- Separates oil from nitrogen in a hydraulic accumulator
- Runs in a honed 58 mm bore, between two caps whose inner faces are 188 mm apart; at least 140 mm of travel is wanted
- Datum: the oil side's face
- Wears an X-ring, 52 x 3.5 mm, with a 1.4 mm backup ring on each side, and two guide rings, 58 mm outside, 1.5 mm thick and 4.8 mm wide
- Must not touch the bore itself
- Normal load: almost none, as both sides are at the same pressure
- Worst load: gas lost, 21 MPa of oil on one side, and the piston resting on the gas cap's rim, which is open inside 46 mm
- It should follow fast pressure changes and take little of the gas space
- 300 a year

Fast movement and little lost gas space both ask for a light, hollow piston. 6061-T6 bar is turned to a cup, 38 mm long, open to the gas. The 46 mm hollow gives back about 48 cm³ to the gas.

Losing the gas sets the walls. The 8 mm crown then works as a clamped plate: 0.75 x 21 x (23/8)² = 130 MPa. An R8 root avoids a sharp corner where that stress peaks. Under the seal groove the wall is 3.1 mm, and the oil squeezes it to about 188 MPa, against 276 MPa yield.

The body is 57.6 mm, 0.2 mm clear of the bore all round. Guide grooves start 3 mm from each end, as far apart as the length allows, so the piston can't tilt into the bore. The seal groove lies midway, 7.6 mm wide for the X-ring and both backup rings. Skirt, grooves and hollow are cut in one chucking.

CAD program (build123d, mm):

```python
"""Accumulator piston."""

from build123d import *

ACC_D = 68
ACC_BORE = 58
ACC_GROOVE, ACC_BACKUP = (2.5, 6.2, 52.2), 1.4  # groove of the two caps, for a ring and one backup ring: from the end, width, diameter; the piston's has the same diameter and is one backup ring (1.4) wider
ACC_PISTON_L = 38
ACC_HOLLOW = 46
ACC_CROWN, ACC_CROWN_R = 8, 8  # the piston's crown bears the full oil pressure when the gas is lost: thickness, radius at its root
ACC_GUIDE, ACC_PISTON_PLAY = (3, 5, 55), 0.4  # two guide rings keep the piston off the bore: from each end, width, groove diameter
UP = (0, 0, 1)
DOWN = (0, 0, -1)
FAR = (0, 1, 0)
ON_BASE = (Align.CENTER, Align.CENTER, Align.MIN)


def outline(points, plane=Plane.XY, rounds=()):
    """A sketch through the points; rounds: (point, radius) for the corners that are rounded."""
    with BuildSketch() as sketch:
        with BuildLine():
            Polyline(*points, close=True)
        make_face()
        for corner, radius in rounds:
            fillet(sketch.vertices().sort_by_distance((*corner, 0))[0], radius)
    return plane * sketch.sketch


def spin(points, mode=Mode.ADD, axis=Axis.Z):
    """Revolves a half section of (diameter, height) points."""
    flat = Plane.XZ if axis == Axis.Z else Plane((0, 0, 0), x_dir=FAR, z_dir=DOWN)
    revolve(outline([(d / 2, z) for d, z in points], flat), axis, mode=mode)


def ring(inner, outer, start, width):
    return [(inner, start), (outer, start), (outer, start + width), (inner, start + width)]


def facing(at, way, x_dir=None):
    return Plane(at, x_dir=x_dir, z_dir=way).location


def peg(d, length, at=(0, 0, 0), way=UP, mode=Mode.ADD):
    with Locations(facing(at, way)):
        Cylinder(d / 2, length, align=ON_BASE, mode=mode)


def passage(d, length, at=(0, 0, 0), way=UP):
    peg(d, length, at, way, Mode.SUBTRACT)


ACC_PISTON_D, ACC_SEAL_W = ACC_BORE - ACC_PISTON_PLAY, ACC_GROOVE[1] + ACC_BACKUP
ACC_SEAL_GROOVE = (ACC_GROOVE[2], (ACC_PISTON_L - ACC_SEAL_W) / 2, ACC_SEAL_W)
ACC_GUIDE_GROOVES = [(ACC_GUIDE[2], at, ACC_GUIDE[1]) for at in (ACC_GUIDE[0], ACC_PISTON_L - ACC_GUIDE[0] - ACC_GUIDE[1])]

with BuildPart() as piston:
    peg(ACC_PISTON_D, ACC_PISTON_L)
    chamfer(piston.edges().filter_by(GeomType.CIRCLE), 1)
    passage(ACC_HOLLOW, ACC_PISTON_L, (0, 0, ACC_CROWN))
    fillet(piston.edges().filter_by_position(Axis.Z, ACC_CROWN, ACC_CROWN), ACC_CROWN_R)
    for d, start, width in (ACC_SEAL_GROOVE, *ACC_GUIDE_GROOVES):
        spin(ring(d, ACC_D, start, width), Mode.SUBTRACT)

result = piston.part
```
